- A removable front disc for a knee motor's hub. It hides the lens and lets its light lines show.
- Datum: hub axis on the lens's flat face, z outward; angles from the top.
- Surrounding ring: 73.1 mm bore, front at z = 1.6. The disc should end flush with it.
- Light ridges on the lens: 1.4 wide, 1.6 high, on a 30.5 mm radius. One arc spans 92 deg each way; short dashes lie at 98 to 106 and 111 to 115 deg on both sides.
- Lens magnets: 4 mm discs, flush, on a 20 mm radius at 0, 120 and 240 deg. Matching magnets are 4 × 0.7.
- The lens has a dimple 6 mm wide and 0.6 deep in its middle.
- It must come off without tools and stay on while walking.
- Rain, knocks.
- Number needed: 3,000 a year, two per product.

With no load but knocks, this is a moulded PC-ABS disc, 72.8 mm across and 1.6 thick. It sits flush in its ring with 0.15 mm of play all round.

- Slots 1.6 mm wide let the light ridges through, with 0.1 mm on each side. They also stop the disc from turning.
- Three pockets, 0.7 deep, take the magnets and leave 0.9 mm of skin in front.
- A flush disc gives a finger nothing to hold. So the hidden face slopes away below y = -24 and is 0.7 mm clear at the rim. A press on the lower edge rocks the disc, and the upper edge, 60 mm from the pivot, rises by about 3 mm.
- The mould feeds the middle of the hidden face. The gate's stub drops into the lens's dimple, and the front has no gate mark. A fine weld line does show at the top of the rim, where the melt meets after flowing round both ends of the long slot.

The part in build123d (millimetres):

```python
"""Hub cover. The lens's flat face, z = 0 in the brief, lies at z = 44.9 here; Y points to the top."""

from math import acos, copysign, cos, radians, sin, tan
from build123d import *

HUB_R, HUB_FACE = 40, 46.5
LENS_TOP = 44.9
COVER_R, LIGHT_R, LIGHT_WIDTH, LIGHT_ARC, LIGHT_DASHES = 36.4, 30.5, 1.4, 92, ((98, 106), (111, 115))
MAGNET_R, MAGNETS = 20, (0, 120, 240)


def polar(radius, angle):
    """A point at that angle from +Y, toward +X."""
    return radius * sin(radians(angle)), radius * cos(radians(angle))


def outline(corners, z=0.0):
    """A face from corners (x, y) or (x, y, radius)."""
    spots, stops = [Vector(c[0], c[1], z) for c in corners], []
    for k, (corner, here) in enumerate(zip(corners, spots)):
        back, on = (spots[k - 1] - here).normalized(), (spots[(k + 1) % len(spots)] - here).normalized()
        half, radius = acos(max(-1, min(1, back.dot(on)))) / 2, corner[2] if len(corner) > 2 else 0
        stops.append([here + back * (radius / tan(half)), here + (back + on).normalized() * (radius / sin(half) - radius), here + on * (radius / tan(half))] if radius else [here])
    edges = []
    for this, following in zip(stops, stops[1:] + stops[:1]):
        edges += [Edge.make_three_point_arc(*this)] if len(this) == 3 else []
        edges += [Edge.make_line(this[-1], following[0])] if (this[-1] - following[0]).length > 1e-6 else []
    face = Face(Wire(edges))
    return face if face.normal_at().Z > 0 else -face


def post(x, y, diameter, z0, z1, draft=0.0):
    """A round boss or hole of that diameter at z0; with draft it narrows toward z1."""
    seat, height = Plane((x, y, z0), x_dir=(1, 0, 0), z_dir=(0, 0, copysign(1, z1 - z0))), abs(z1 - z0)
    return Solid.make_cone(diameter / 2, diameter / 2 - height * tan(radians(draft)), height, seat) if draft else Solid.make_cylinder(diameter / 2, height, seat)


def light_arcs(width, z):
    with BuildSketch(Plane.XY.offset(z), mode=Mode.PRIVATE) as arcs:
        for a, b in [(-LIGHT_ARC, LIGHT_ARC), *LIGHT_DASHES, *((-b, -a) for a, b in LIGHT_DASHES)]:
            SlotArc(Edge.make_three_point_arc(*(polar(LIGHT_R, t) for t in (a + 1, (a + b) / 2, b - 1))), width)
    return arcs.sketch


def cover_relief():
    """A press on the cover's lower edge rocks it on this slope, and its upper edge rises by 3."""
    return Solid.extrude(Plane.YZ.offset(-HUB_R) * outline([(-24, LENS_TOP), (-COVER_R - 1, LENS_TOP), (-COVER_R - 1, LENS_TOP + 0.75)]), (2 * HUB_R, 0, 0))


with BuildPart() as cover:
    with BuildSketch(Plane.XY.offset(LENS_TOP)):
        Circle(COVER_R)
    extrude(amount=HUB_FACE - LENS_TOP)
    extrude(light_arcs(LIGHT_WIDTH + 0.2, LENS_TOP), 2, dir=(0, 0, 1), mode=Mode.SUBTRACT)
    add([post(*polar(MAGNET_R, a), 4.05, LENS_TOP, LENS_TOP + 0.7) for a in MAGNETS], mode=Mode.SUBTRACT)
    add(cover_relief(), mode=Mode.SUBTRACT)

result = cover.part
```
